The robot's lower arm joins shoulder to elbow, 940 mm apart. Datum: shoulder axis, x toward the elbow, z sideways from the load's plane.

- Shoulder drive: 230 mm spigot, 5 deep, twelve M16 on 180; arm's face at z = 30.
- Elbow drive, same side: 170 mm spigot, 5 deep, twelve M12 on 130; face at z = 120.
- Counterbalance: 32 mm pin, 48 deep, 165 mm from the shoulder at 98° to x, face at z = 168; pulls 25 kN.
- Shoulder stop blocks, 80 mm long, 50 wide and 42 high, 192 mm radius, z = 14, at -42° and 231° from level: met with the arm at -7° and 142°.
- Elbow stop blocks, 32 mm long, 36 wide and 22 high, each on two M5, 18 apart: carried at 144 mm radius, 142° and 184°, z = 106.
- Cables enter at the shoulder in a 42 mm conduit and leave near the elbow; a 51 mm hose runs outside, in a clamp and a guide, each on two M6, 74 apart.

Peak torques are 8,000 and 4,600 N m; mid-length bending is 3.5 kN m. Axes are set with 8 mm gauge pins, 170 mm from the shoulder at 130° to x and 144 mm from the elbow at 227°. 400 a year.

Stiffness decides this part. At mid-length I make it a hollow box, 210 mm deep and 146 wide, with 15 mm walls and its outer corners cut off. That leaves a second moment of area of about 35 million mm⁴, and 3.5 kN m then gives only about 12 MPa. At the peak torques, with the counterbalance's 25 kN × 165 mm added at the shoulder, the bending there can reach 8.4 kN m, halfway between 12.1 and 4.6, and the stress 28 MPa, which is still low. Ductile iron is more than twice as stiff as aluminium, and the link next to the shoulder can afford the weight.

A hollow, curved link with lugs suits sand casting at 400 a year. The flat faces are drafted from one parting line, and the core of the hollow leaves through the shoulder hub's pocket, a side window and the cable outlet. The rear shoulder lug, the counterbalance boss and the shoulder's gauge ear overhang the hub across the draw, so cores outside the hub shape the gaps behind them. The elbow hub's pocket and the recesses in both drive faces take cores of their own. The same hollow takes the cables, in by a 78 mm passage and out by a 60 mm hole.

Both drive faces look the same way, so they are milled in one set-up. The screws clamp floors of 30 and 25 mm, reached through the pockets. Cast lugs meet the shoulder blocks and back the elbow's, so no screw takes a blow. A webbed boss holds the counterbalance pin, two pads take the hose, and each end has a reamed gauge hole.

The model, in CadQuery:

```python
"""Lower arm."""

import math
import cadquery as cq

X, Y, Z = cq.Vector(1, 0, 0), cq.Vector(0, 1, 0), cq.Vector(0, 0, 1)
PITCH = {3: 0.5, 4: 0.7, 5: 0.8, 6: 1, 8: 1.25, 10: 1.5, 12: 1.75, 16: 2, 20: 2.5}
CLEARANCE = {3: 3.4, 4: 4.5, 5: 5.5, 6: 6.6, 8: 9, 10: 11, 12: 13.5, 16: 17.5, 20: 22}
GAUGE_D = 8  # each axis is mastered by a pin gauge in two reamed holes, one in each of its links
LEAD = 0.8  # lead-in chamfer
STOCK = 3
PRINT = 40  # a core's length outside its casting


class Holes:
    """Like holes in one face; the plane's z points out of the metal. Threaded ones are blind."""

    def __init__(self, on, at, d, depth, screw=0, thread=0):
        self.on, self.at, self.d, self.depth = on, at, d, depth
        self.screw, self.thread = screw, thread


class Seat:
    """A round machined face or bore: depth under the plane, stock above it, the opening it is cut from, and an island that stays."""

    def __init__(self, on, d, depth, start=0, above=STOCK, fit=False, island=False):
        self.on, self.d, self.depth, self.start = on, d, depth, start
        self.above, self.fit, self.island = above, fit, island


class Flat:
    """A rectangular machined face."""

    def __init__(self, on, length, width, above=STOCK):
        self.on, self.length, self.width, self.above = on, length, width, above


class Reducer:
    """Lengths count back from the output face; bolts are (circle, number, thread)."""

    def __init__(self, out, back, out_bolts):
        self.out, self.back, self.out_bolts = out, back, out_bolts


class Stop:
    """Two polyurethane blocks on a circle round an axis; a lug squeezes each lengthwise against a cast abutment. size: length, width, height."""

    def __init__(self, r, size, screw, angles):
        self.r, self.size, self.screw, self.angles = r, size, screw, angles


def face(origin, normal, x=None):
    return cq.Plane(cq.Vector(origin), x or (Y if abs(normal.x) > 0.99 else X), normal)


def offset(on, z, x=0, y=0):
    return face(on.toWorldCoords((x, y, z)), on.zDir, on.xDir)


def polar(r, degrees):
    return r * math.cos(math.radians(degrees)), r * math.sin(math.radians(degrees))


def spun(x, y, degrees):
    c, s = polar(1, degrees)
    return x * c - y * s, x * s + y * c


def ring(circle, count):
    return [polar(circle / 2, 180 / count + 360 * k / count) for k in range(count)]


def grid(xs, ys):
    return [(x, y) for x in xs for y in ys]


def both(v):
    return -v, v


def oblong(x0, x1, y0, y1, r=0):
    return [(x0, y0, r), (x1, y0, r), (x1, y1, r), (x0, y1, r)]


def tapped(on, at, m, deep):
    return Holes(on, at, round(m - PITCH[m] + 0.01, 1), deep + 3 * PITCH[m], m, deep)


def clear(on, at, m, depth):
    return Holes(on, at, CLEARANCE[m], depth)


def tooling(on, at, depth):
    """Holes by which a large casting is screwed to its fixture."""
    return Holes(on, at, 6.6, depth)


def bolt_ring(bolts):
    return ring(*bolts[:2]), bolts[2]


def stop_end(stop, degrees, side, back=0):
    """The inner and outer corner of a block's end; side 1 is the counter-clockwise one."""
    length, width, _ = stop.size
    return [spun(stop.r + u, side * (length / 2 + back), degrees) for u in both(width / 2)]


def stop_seats(stop, centre, sides):
    """The abutments' faces, for blocks whose middles lie level with the centre."""
    seats = []
    for a, s in zip(stop.angles, sides):
        middle = cq.Vector(*spun(stop.r, s * stop.size[0] / 2, a), 0)
        seats.append(face(centre + middle, cq.Vector(*polar(1, a - 90 * s), 0), cq.Vector(*polar(1, a), 0)))
    return seats


def buffer_taps(stop, on, deep):
    return tapped(on, grid(both(stop.size[1] / 4), [0]), stop.screw, deep)


CENTRE = [(0, 0)]
ARM_L = 940
R2 = Reducer(230, 45, (180, 12, 16))
R3 = Reducer(170, 40, (130, 12, 12))
SPIGOT = 5  # every output enters its link by so much


def shifted(points, *centres):
    return [(cx + x, cy + y) for cx, cy in centres for x, y in points]


CLAMP_L = (51, 36, 74, 28, 6)


def clamp_taps(on, clamp, deep=12):
    """The hose runs along the plane's x."""
    return tapped(on, grid([0], both(clamp[2] / 2)), clamp[4], deep)


SHOULDER_FACE = 10
J2_STOP, J2_STRIKES = Stop(192, (80, 50, 42), 6, (-42, 231)), (-7, 142)  # a block cushions 0.3 kJ, an overrun at teaching speed, and its abutment is the stop; the arm's angles above the horizontal when one of its lugs meets a block
J2_GAUGE_R = 170
J2_GAUGE_ANGLE = 130
ARM_ROOT_R, ARM_TIP_R, ARM_WALL, ARM_EDGE = 150, 124, 15, 12
ARM_ROWS = [(0, 42, 140, -ARM_ROOT_R, ARM_ROOT_R, -126, 126, 62), (130, 44, 200, -136, 126, -44, 82, 58), (280, 58, 228, -125, 96, -18, 64, 56), (480, 100, 246, -132, 78, -25, 52, 46),
            (640, 122, 252, -136, 76, -35, 50, 40), (800, 124, 246, -128, 100, -60, 68, 40), (ARM_L, 126, 214, -ARM_TIP_R, ARM_TIP_R, -102, 102, 52)]
ARM_ROOM = (150, 805)
ARM_ROOT, ARM_TIP = face((0, 0, R2.back - SHOULDER_FACE - SPIGOT), -Z), face((ARM_L, 0, 120), -Z)
ROOT_FLOOR, TIP_FLOOR = face(ARM_ROOT.origin + Z * 35, Z), face(ARM_TIP.origin + Z * 30, Z)
ROOT_POCKET, TIP_POCKET = 226, 172
ARM_PASSAGE_D, ARM_PASSAGE_Z = 78, 124
ARM_WINDOW = oblong(330, 480, -32, 32, 30)
ARM_CLAMPS = [face((x, 8, z), Z) for x, z in ((230, 230), (790, 252))]
ARM_OUTLET = face((ARM_L - 198, 0, 125), Z)
ARM_OUTLET_D = 60
J2_LUG_T = 46
J2_LUGS = [[*stop_end(J2_STOP, a - strike, s), stop_end(J2_STOP, a - strike, s, J2_LUG_T / 2)[1], stop_end(J2_STOP, a - strike, s, J2_LUG_T)[0]] for a, strike, s in zip(J2_STOP.angles, J2_STRIKES, (1, -1))]
J2_LUG_Z, J2_LUG_ROOT_Z = (-6, 84), 44
J3_STOP = Stop(144, (32, 36, 22), 5, (142, 184))
J3_LUG, J3_LUG_Z = shifted([p for a, s in zip(J3_STOP.angles, (1, -1)) for p in stop_end(J3_STOP, a, s)[::s]], (ARM_L, 0)), 94
J3_SEATS = stop_seats(J3_STOP, cq.Vector(ARM_L, 0, J3_LUG_Z + 1 + J3_STOP.size[2] / 2), (1, -1))
J3_GAUGE_ANGLE, J3_GAUGE_DROOP = 7, 50  # in line when the forearm is so far down from square
ARM_EAR, ARM_EAR_Z = oblong(120, J2_GAUGE_R + 14, -14, 14, 12), (46, 76)
CRANK_R, CRANK_ANGLE, CRANK_BOSS_D, CRANK_SHANK = 165, 98, 76, (32, 48)  # the counterbalance pulls here; its line passes the shoulder's axis when the arm stands just behind upright
CRANK = face((*polar(CRANK_R, CRANK_ANGLE), 168), Z)
CRANK_WEB, CRANK_WEB_Z = [(105, -85), (CRANK_R + 14, -32), (CRANK_R + 14, 32), (105, 85)], (70, 132)
J2_OUT_SCREWS = clear(ROOT_FLOOR, *bolt_ring(R2.out_bolts), 30)
J3_OUT_SCREWS = clear(TIP_FLOOR, *bolt_ring(R3.out_bolts), 25)
HUB_RECESS, HUB_RECESS_H = 96, 10
ARM_GATE = Flat(face((2.5 - ARM_ROOT_R, 0, 78), -X), 64, 72)  # where the runner is cut off
ARM_TOOLING = [tooling(offset(ROOT_FLOOR, STOCK), ring(70, 4), 28), tooling(offset(TIP_FLOOR, STOCK), ring(70, 4), 23)]
ARM_CUTS = [Seat(ARM_ROOT, 272, 0, HUB_RECESS - 4), Seat(ARM_ROOT, R2.out, SPIGOT, HUB_RECESS + 12, 0, True), Seat(ARM_TIP, 212, 0, HUB_RECESS - 4), Seat(ARM_TIP, R3.out, SPIGOT, HUB_RECESS + 12, 0, True),
            ARM_GATE, Seat(CRANK, CRANK_BOSS_D, 0), Seat(CRANK, CRANK_SHANK[0], CRANK_SHANK[1], 0, 0, True),
            Seat(ROOT_FLOOR, 212, 0, 148, island=True), Seat(TIP_FLOOR, 156, 0, 104, island=True),
            *[Flat(on, 44, 104) for on in ARM_CLAMPS]]
ARM_HOLES = [J2_OUT_SCREWS, J3_OUT_SCREWS, *[buffer_taps(J3_STOP, on, 12) for on in J3_SEATS], *[clamp_taps(on, CLAMP_L, 9) for on in ARM_CLAMPS],
             Holes(face((*polar(J2_GAUGE_R, J2_GAUGE_ANGLE), ARM_EAR_Z[0]), -Z), CENTRE, GAUGE_D, ARM_EAR_Z[1] - ARM_EAR_Z[0]),
             Holes(face(ARM_TIP.origin + cq.Vector(*polar(J3_STOP.r, 270 - J3_GAUGE_DROOP + J3_GAUGE_ANGLE), 6), -Z), CENTRE, GAUGE_D, 76)]


def corners(points):
    """For each corner (x, y, radius) of a closed outline: where its arc begins, its middle and its end, or the sharp point alone."""
    out = []
    for k, p in enumerate(points):
        here = cq.Vector(p[0], p[1], 0)
        if len(p) < 3 or not p[2]:
            out.append([here])
            continue
        u, v = ((cq.Vector(q[0], q[1], 0) - here).normalized() for q in (points[k - 1], points[(k + 1) % len(points)]))
        half = math.acos(u.dot(v)) / 2
        out.append([here + u * (p[2] / math.tan(half)), here + (u + v).normalized() * (p[2] / math.sin(half) - p[2]), here + v * (p[2] / math.tan(half))])
    return out


def outline(points, on):
    """A closed wire through the corners (x, y) or (x, y, radius)."""
    if sum(a[0] * b[1] - a[1] * b[0] for a, b in zip(points, points[1:] + points[:1])) < 0:
        points = points[::-1]
    arcs = corners(points)
    wire = cq.Workplane(on).moveTo(arcs[0][0].x, arcs[0][0].y)
    for arc, following in zip(arcs, arcs[1:] + arcs[:1]):
        if len(arc) == 3:
            wire = wire.threePointArc(arc[1], arc[2])
        wire = wire.lineTo(following[0].x, following[0].y)
    return wire.close()


def slab(points, z0, z1, on=cq.Plane.XY(), draft=0):
    """The outline, extruded from z0 to z1; with draft it narrows toward z1."""
    return outline(points, offset(on, z0)).extrude(z1 - z0, taper=draft)


def turned(profile, on):
    """The profile (diameter, z) or (diameter, z, radius), revolved about the plane's z."""
    upright = face(on.origin, on.yDir * -1, on.xDir)
    return outline([(p[0] / 2, *p[1:]) for p in profile], upright).revolve(360, (0, 0, 0), (0, 1, 0))


def disc(d, z0, z1, at, on):
    return cq.Workplane(offset(on, z0)).pushPoints(at).circle(d / 2).extrude(z1 - z0)


def pad(on, length, width, deep):
    """A drafted boss under a machined face, with its stock."""
    grown = (deep + STOCK) * math.tan(math.radians(3))
    return slab(oblong(-length / 2 - grown, length / 2 + grown, -width / 2 - grown, width / 2 + grown, 6 + grown), -deep, STOCK, on, draft=3)


def drill(part, patterns):
    for h in patterns:
        if h.thread:
            profile = [(0, 0), (h.screw, 0), (h.screw, -h.thread), (h.d, -h.thread), (h.d, -h.depth), (0, -h.depth - 0.3 * h.d)]
            for x, y in h.at:
                part = part.cut(turned(profile, offset(h.on, 0, x, y)))
        else:
            part = part.cut(disc(h.d, 0, -h.depth, h.at, h.on))
    return part


def machine(part, cuts):
    for c in cuts:
        top = c.above + 0.5
        if isinstance(c, Flat):
            tool = slab(oblong(-c.length / 2, c.length / 2, -c.width / 2, c.width / 2), 0, top, c.on)
        elif c.island:
            tool = turned([(c.start, 0), (c.d, 0), (c.d, top), (c.start, top)], c.on)
        else:
            mouth = [(c.d, -LEAD), (c.d + 2 * LEAD, 0), (0, 0)] if c.fit else [(c.d, top), (0, top)]
            tool = turned([(0, -c.depth), (c.d, -c.depth), *mouth], c.on)
        part = part.cut(tool)
    return part


def facets(inner, outer, front, rear, flat_front, flat_rear, width):
    """Six flat faces with rounded edges, drafted from the parting line: its rear half, then its front half."""
    lean = math.tan(math.radians(1.5))
    half = lambda y, flat: [(y, inner + abs(y) * lean, ARM_EDGE), (y, inner + width, ARM_EDGE), (flat, outer - abs(flat) * lean, ARM_EDGE)]
    return [(0, inner), *half(rear, flat_rear), (0, outer), *half(front, flat_front)[::-1]]


def faceted(x, *sizes):
    return outline(facets(*sizes), face((x, 0, 0), X)).val()


def limb(rows, count):
    """A smooth solid through rows of sections, eased to even steps on curves that don't overshoot."""
    steps = [math.hypot(b[0] - a[0], max(abs(v - u) for u, v in zip(a[1:4], b[1:4]))) for a, b in zip(rows, rows[1:])]
    rates = [[(v - u) / h for u, v in zip(a, b)] for a, b, h in zip(rows, rows[1:], steps)]
    slopes = [rates[0], *([2 * p * q / (p + q) if p * q > 0 else 0 for p, q in zip(a, b)] for a, b in zip(rates, rates[1:])), rates[-1]]
    wires = []
    for i in range(count):
        s, k = i * sum(steps) / (count - 1), 0
        while k < len(steps) - 1 and s > steps[k]:
            s, k = s - steps[k], k + 1
        t, h = s / steps[k], steps[k]
        wires.append(faceted(*[(1 + 2 * t) * (1 - t) ** 2 * a + t * (1 - t) ** 2 * h * p + t * t * (3 - 2 * t) * b + t * t * (t - 1) * h * q
                               for a, b, p, q in zip(rows[k], rows[k + 1], slopes[k], slopes[k + 1])]))
    return cq.Workplane(obj=cq.Solid.makeLoft(wires))


def between(a, b, t):
    return [u + (v - u) * t for u, v in zip(a, b)]


def lower_arm_skin():
    part = limb(ARM_ROWS, 24)
    for (x, *sizes), way in ((ARM_ROWS[0], 1), (ARM_ROWS[-1], -1)):
        part = part.union(outline(facets(*sizes)[:5], face((x, 0, 0), X)).revolve(180, (0, 0, 0), (0, way, 0)))
    part = part.union(turned([(0, STOCK), (262, STOCK), (270, -36), (0, -36)], ARM_ROOT))
    part = part.union(turned([(0, STOCK), (202, STOCK), (208, -30), (0, -30)], ARM_TIP))
    for lug in J2_LUGS:
        part = part.union(slab(lug, *J2_LUG_Z))
        part = part.union(slab(lug + [(0.7 * x, 0.7 * y) for x, y in (lug[-1], lug[0])], J2_LUG_ROOT_Z, J2_LUG_Z[1]))
    part = part.union(slab(ARM_EAR, *ARM_EAR_Z).rotate((0, 0, 0), (0, 0, 1), J2_GAUGE_ANGLE))
    part = part.union(slab(CRANK_WEB, *CRANK_WEB_Z).rotate((0, 0, 0), (0, 0, 1), CRANK_ANGLE))
    foot = CRANK_WEB_Z[0] - CRANK.origin.z - 6
    part = part.union(turned([(0, foot), (CRANK_BOSS_D, foot, 5), (CRANK_BOSS_D - 4, STOCK), (0, STOCK)], CRANK))
    part = part.union(slab([(*p, 2) for p in J3_LUG], J3_LUG_Z, ARM_TIP.origin.z + 14))
    for on in ARM_CLAMPS:
        part = part.union(pad(on, 34, 94, 34))
    return part


def lower_arm_core():
    def row(x):
        a, b = next((a, b) for a, b in zip(ARM_ROWS, ARM_ROWS[1:]) if a[0] <= x < b[0])
        _, *sizes = between(a, b, (x - a[0]) / (b[0] - a[0]))
        wall = ARM_WALL + 6 * (x in ARM_ROOM)
        return x, *(size + wall * share for size, share in zip(sizes, (1, -1, 1, -1, 0.3, -0.5, -0.9)))

    part = limb([row(x) for x in (ARM_ROOM[0], 200, 280, 480, 640, 760, ARM_ROOM[1])], 16)
    part = part.union(turned([(0, STOCK), (ROOT_POCKET, STOCK, 6), (ROOT_POCKET + 36, 190), (0, 190)], ROOT_FLOOR))
    part = part.union(turned([(0, STOCK), (TIP_POCKET, STOCK, 6), (TIP_POCKET + 12, 115), (0, 115)], TIP_FLOOR))
    part = part.union(disc(ARM_PASSAGE_D, 90, ARM_ROOM[0] + 20, [(0, ARM_PASSAGE_Z)], face((0, 0, 0), X)))
    part = part.union(slab(ARM_WINDOW, 35, 140))
    part = part.union(disc(ARM_OUTLET_D, -PRINT, 30, CENTRE, ARM_OUTLET))
    for on in (ARM_ROOT, ARM_TIP):
        part = part.union(turned([(0, -HUB_RECESS_H), (HUB_RECESS, -HUB_RECESS_H, 4), (HUB_RECESS, 10), (0, 10)], on))
    return part


skin = lower_arm_skin()
core = lower_arm_core()

part = skin.cut(core)
part = machine(part, ARM_CUTS)
result = drill(part, ARM_HOLES + ARM_TOOLING)
```
